- Closes the chassis slot at the end of a 100 g low-profile PCI Express card and holds the card there. 100,000 a year.
- Datum: the board's front edge (x, inward), contact edge (y) and underside (z).
- Standard plate: 79.2 from the flange's seat to the foot's end, 18.42 wide, 0.86 thick, outer face at x −1.9, lower edge at z −1.9, foot 10.2 wide, flange seat at y 68.1, with a 4.4 notch for the chassis screw at x −7.8, z 17.4.
- Two module openings, 15.25 x 10.4, centred at y 23.6 and 46.45, z 6.545. Under each, a latch 5 wide swings down to z 1.1.
- Lamps 2.9 across, tips at x 0, at y 33.9 and 56.75, z 4.07 and 9.07.
- Board 1.57 thick, with 3.2 holes at (7.5, 9.4) and (7.5, 64.3). Nothing may reach more than 2.67 below it.
- Shock: 29 N. Sprung earthing fingers touch the openings' edges.

The standard fixes the outline and thickness, so the free choices are the hold on the board and the openings.

I stamp it from DC01 steel in a progressive die and plate it with nickel, which gives the earthing fingers a clean contact. Two ears, 7.6 wide, fold under the board. An M3 nut there would reach 2.4 + 0.86 = 3.26 down, too deep. Instead each ear has a collar drawn 1 mm from the sheet and tapped M3. That gives 1.86 mm of thread, 3.7 turns, where the bare sheet gives 1.7.

If the ears took the whole 29 N, each would bend at 14.7 × 8.97 / 0.94 = 140 MPa, all that DC01 is sure to stand; the card's slot takes a share.

Each opening ends at z 1.345, above the latch's lowest point, so a notch 5.8 wide goes 0.5 deeper. The lamps shine through 3 mm holes. Round reliefs of 1 mm beside the ears keep the bends from tearing the plate.

The model, in FreeCAD:

```python
"""Bracket."""

import FreeCAD as App
import Part
from FreeCAD import Vector
from math import cos, radians, sin, tan

BOARD_T = 1.57
SCREWS = [(7.5, 9.4), (7.5, 64.3)]
HOLE_D = 3.2
PORT_Y = (46.45, 23.6)
CAGE_H = 8.95
FLOOR_Z = 0.5
CAGE_MID_Z = FLOOR_Z + CAGE_H / 2
BRACKET_L, BRACKET_W, BRACKET_T, BRACKET_R = 79.2, 18.42, 0.86, 0.7
FACE_X, EDGE_Z, FLANGE_Y = -1.9, -1.9, 68.1  # outer face, lower edge, the flange's seat
FOOT_W, TAPER_Y, KICK_Y, KICK, CORNER_R = 10.2, 1.8, -7.1, 5, 1.5
FLANGE_X, FLANGE_Z, PRONG_X = -13.3, (3, 21), -2.8
NOTCH, NOTCH_W = (-7.8, 17.4), 4.4  # for the chassis screw, 6-32 or M3
FLANGE_HOLE = (-10.2, 6.7)
EAR_W, EAR_END, RELIEF = 7.6, 11.3, 1
THREAD_D, NECK_H = 3, 1  # drawn collars, as high as the sheet gives, tapped M3
WINDOW, WINDOW_Z = (15.25, 10.4), BOARD_T + CAGE_MID_Z  # SFP bezel opening (INF-8074)
LATCH_NOTCH = (5.8, 0.5)  # under the window, for the tongue's swing
LAMP_HOLE_D = 3  # the lamps shine through these
HOLDER_BESIDE = 10.3
GREEN_Z, YELLOW_Z = 7.5, 2.5

t, r = BRACKET_T, BRACKET_R
top, step = EDGE_Z + BRACKET_W, (BRACKET_W - FOOT_W) / 2
X, Y, Z = Vector(1, 0, 0), Vector(0, 1, 0), Vector(0, 0, 1)


def edges_along(shape, axis):
    """The edges of a shape that run along an axis."""
    return [e for e in shape.Edges if abs(e.tangentAt(e.FirstParameter).dot(axis)) > 0.9999]


def curves_face(curves):
    """The face within a closed chain of curves."""
    return Part.Face(Part.Wire([c.toShape() for c in curves]))


def plate_block(y, z, width, height):
    """A block as thick as the plate, centred on y and z."""
    return Part.makeBox(t, width, height, Vector(FACE_X, y - width / 2, z - height / 2))


def plate_disc(y, z, radius):
    """A disc as thick as the plate, centred on y and z."""
    return Part.makeCylinder(radius, t, Vector(FACE_X, y, z), X)


def bracket_plate():
    """The plate between the foot's kick and the flange's bend."""
    outline = [
        (KICK_Y + 1, EDGE_Z + step), (TAPER_Y - step, EDGE_Z + step), (TAPER_Y, EDGE_Z), (FLANGE_Y - r, EDGE_Z),
        (FLANGE_Y - r, top), (TAPER_Y, top), (TAPER_Y - step, top - step), (KICK_Y + 1, top - step),
    ]
    points = [Vector(FACE_X, y, z) for y, z in outline]
    plate = Part.Face(Part.makePolygon(points + points[:1])).extrude(X * t)
    corners = [e for e in edges_along(plate, X) if KICK_Y + 2 < e.CenterOfMass.y < TAPER_Y + 1]
    plate = plate.makeFillet(CORNER_R, corners)

    # the ears' roots and their reliefs
    roots = [plate_block(y, EDGE_Z, EAR_W + 2 * RELIEF, 2 * (r - EDGE_Z)) for _, y in SCREWS]
    reliefs = [(y + side * (EAR_W + RELIEF) / 2, r) for _, y in SCREWS for side in (-1, 1)]
    reliefs.append((FLANGE_Y - r, FLANGE_Z[0] - RELIEF / 2))  # relief of the flange's bend
    plate = plate.cut(roots).cut([plate_disc(y, z, RELIEF / 2) for y, z in reliefs])

    for y in PORT_Y:
        window = plate_block(y, WINDOW_Z, *WINDOW)
        window = window.makeFillet(0.5, edges_along(window, X))
        notch = plate_block(y, WINDOW_Z - LATCH_NOTCH[1], LATCH_NOTCH[0], WINDOW[1])
        notch = notch.makeFillet(0.45, edges_along(notch, X))
        lamps = [plate_disc(y + HOLDER_BESIDE, BOARD_T + z, LAMP_HOLE_D / 2) for z in (GREEN_Z, YELLOW_Z)]
        plate = plate.cut(window).cut(notch).cut(lamps)
    return plate


def bracket_foot():
    """The foot, kicked back from the plate, drawn about the centre of its bend."""
    kick_l = KICK_Y - (FLANGE_Y - BRACKET_L)
    setback = (r + t / 2) * tan(radians(KICK / 2))
    length = kick_l / cos(radians(KICK)) - setback
    outer = r + t
    centre = Vector(FACE_X - r, KICK_Y + setback, EDGE_Z + step)

    def at(radius, angle, beyond=0):
        """The point at an angle of the bend, and beyond it along the tangent."""
        c, s = cos(radians(angle)), sin(radians(angle))
        return centre + Vector(radius * c - beyond * s, -radius * s - beyond * c, 0)

    foot = curves_face([
        Part.LineSegment(at(r, 0, setback - 1), at(r, 0)),
        Part.Arc(at(r, 0), at(r, KICK / 2), at(r, KICK)),
        Part.LineSegment(at(r, KICK), at(r, KICK, length)),
        Part.LineSegment(at(r, KICK, length), at(outer, KICK, length)),
        Part.LineSegment(at(outer, KICK, length), at(outer, KICK)),
        Part.Arc(at(outer, KICK), at(outer, KICK / 2), at(outer, 0)),
        Part.LineSegment(at(outer, 0), at(outer, 0, setback - 1)),
        Part.LineSegment(at(outer, 0, setback - 1), at(r, 0, setback - 1)),
    ]).extrude(Z * FOOT_W)
    end = min(foot.Faces, key=lambda f: f.CenterOfMass.y)
    return foot.makeFillet(CORNER_R, [e for e in end.Edges if e.BoundBox.ZLength < 0.1])


def bracket_flange():
    """The flange beyond its bend."""
    root = FACE_X - r
    left, right = NOTCH[0] - NOTCH_W / 2, NOTCH[0] + NOTCH_W / 2
    outline = [
        (left, NOTCH[1]), (left, FLANGE_Z[1]), (FLANGE_X, FLANGE_Z[1]), (FLANGE_X, FLANGE_Z[0]),
        (root, FLANGE_Z[0]), (root, top), (PRONG_X, top + root - PRONG_X), (PRONG_X, FLANGE_Z[1]),
        (right, FLANGE_Z[1]), (right, NOTCH[1]),
    ]
    points = [Vector(x, FLANGE_Y, z) for x, z in outline]
    notch = Part.Arc(points[-1], Vector(NOTCH[0], FLANGE_Y, NOTCH[1] - NOTCH_W / 2), points[0])
    wire = Part.Wire(Part.makePolygon(points).Edges + [notch.toShape()])
    flange = Part.Face(wire).extrude(Y * t)

    corner = [
        e for e in edges_along(flange, Y)
        if e.CenterOfMass.x < FLANGE_X + 0.1 and e.CenterOfMass.z < FLANGE_Z[0] + 0.1
    ]
    flange = flange.makeFillet(CORNER_R, corner)
    tips = [e for e in edges_along(flange, Y) if e.CenterOfMass.z > FLANGE_Z[1] - 0.1]
    flange = flange.makeFillet(1.2, tips)
    return flange.cut(Part.makeCylinder(HOLE_D / 2, t, Vector(FLANGE_HOLE[0], FLANGE_Y, FLANGE_HOLE[1]), Y))


def bracket_bend():
    """The flange's bend."""
    height = top - FLANGE_Z[0]
    centre = Vector(FACE_X - r, FLANGE_Y - r, FLANGE_Z[0])
    return Part.makeCylinder(r + t, height, centre, Z, 90).cut(Part.makeCylinder(r, height, centre, Z))


def bracket_ear(x, y):
    """An ear bent in from the plate, with its tapped collar."""
    bend_x = FACE_X + t + r
    diagonal = sin(radians(45))

    def at(px, pz):
        return Vector(px, y - EAR_W / 2, pz)

    ear = curves_face([
        Part.LineSegment(at(FACE_X, r + 1), at(FACE_X, r)),
        Part.Arc(at(FACE_X, r), at(bend_x - (r + t) * diagonal, r - (r + t) * diagonal), at(bend_x, -t)),
        Part.LineSegment(at(bend_x, -t), at(EAR_END, -t)),
        Part.LineSegment(at(EAR_END, -t), at(EAR_END, 0)),
        Part.LineSegment(at(EAR_END, 0), at(bend_x, 0)),
        Part.Arc(at(bend_x, 0), at(bend_x - r * diagonal, r - r * diagonal), at(FACE_X + t, r)),
        Part.LineSegment(at(FACE_X + t, r), at(FACE_X + t, r + 1)),
        Part.LineSegment(at(FACE_X + t, r + 1), at(FACE_X, r + 1)),
    ]).extrude(Y * EAR_W)
    ear = ear.makeFillet(CORNER_R, [e for e in edges_along(ear, Z) if e.CenterOfMass.x > EAR_END - 0.1])

    neck = Vector(x, y, -t - NECK_H)
    ear = ear.fuse(Part.makeCylinder((THREAD_D + t) / 2, NECK_H, neck))
    return ear.cut(Part.makeCylinder(THREAD_D / 2, NECK_H + t, neck))


bracket = bracket_plate().fuse(bracket_foot()).fuse(bracket_bend()).fuse(bracket_flange())
for x, y in SCREWS:  # ears
    bracket = bracket.fuse(bracket_ear(x, y))

result = bracket.removeSplitter()
Part.show(result)
```
